A driving simulator stands on a welded steel floor frame. Its widest arm has two parallel main members under a top plate, and this part is either of them. Lengths are from the member's middle.

- Top plate: 2,220 mm long, welded along the member.
- Free strip: 90 to 180 mm from the arm's centreline; cables fill the space inside it.
- Side members, 80 mm high and level with this one top and bottom, butt on at 130 and 1,000 mm each way, and 3 mm skirts at 305 mm.
- Foot plates: underneath, 200 mm long, centred at 970 mm each way.
- End plates: 6 mm thick, outer faces at 1,100 mm, with a 6 mm vent hole into each main member.
- Load: 20 kN, up or down, at 1,022 mm.
- Dry hall, painted after welding.
- 20 a year.

The neighbours set the height and the ends; section and wall are mine. I take 80 × 80 × 5 mm box tube in S355. It needs only two square saw cuts and gives flat faces to its welded neighbours, but only 60 mm wide between the 10 mm round corners. The side members are 80 mm high, so their top and bottom walls face these corners across a gap that opens to 10 mm. Fill it with weld, flush with the tube's top and bottom, before the top plate and the foot plates go on.

The length is 2 × (1,100 − 6) = 2,188 mm, so the end plates close the tube. In the 90 mm strip, an 80 mm tube set against the cable space leaves a 10 mm ledge under the top plate's edge for a fillet weld.

The load acts 52 mm from the foot's middle: 20 kN × 52 mm = 1.04 kN m. On a section modulus of about 33,000 mm³ that is 32 MPa, far below the steel's 355 MPa. The tube has no holes, so one piece serves both places.

The model, in build123d:

```python
"""Cross tube."""

import math
from build123d import *

BASE_TUBE = 80
BASE_WALL = 5
OVERHANG = 10
CAP_T = 6
CROSS_HALF = 1110
CROSS_TUBE_L = 2 * (CROSS_HALF - OVERHANG - CAP_T)
w = BASE_TUBE
h = BASE_TUBE
wall = BASE_WALL
length = CROSS_TUBE_L
start = 0
end = 0

with BuildPart() as tube:
    with BuildSketch(Plane.YZ):
        RectangleRounded(w, h, 2 * wall)
        RectangleRounded(w - 2 * wall, h - 2 * wall, wall, mode=Mode.SUBTRACT)
    extrude(amount=length / 2 + w, both=True)
    split(bisect_by=Plane((-length / 2, 0, 0), z_dir=(1, -math.tan(math.radians(start)), 0)))
    split(bisect_by=Plane((length / 2, 0, 0), z_dir=(-1, math.tan(math.radians(end)), 0)))

result = tube.part
```
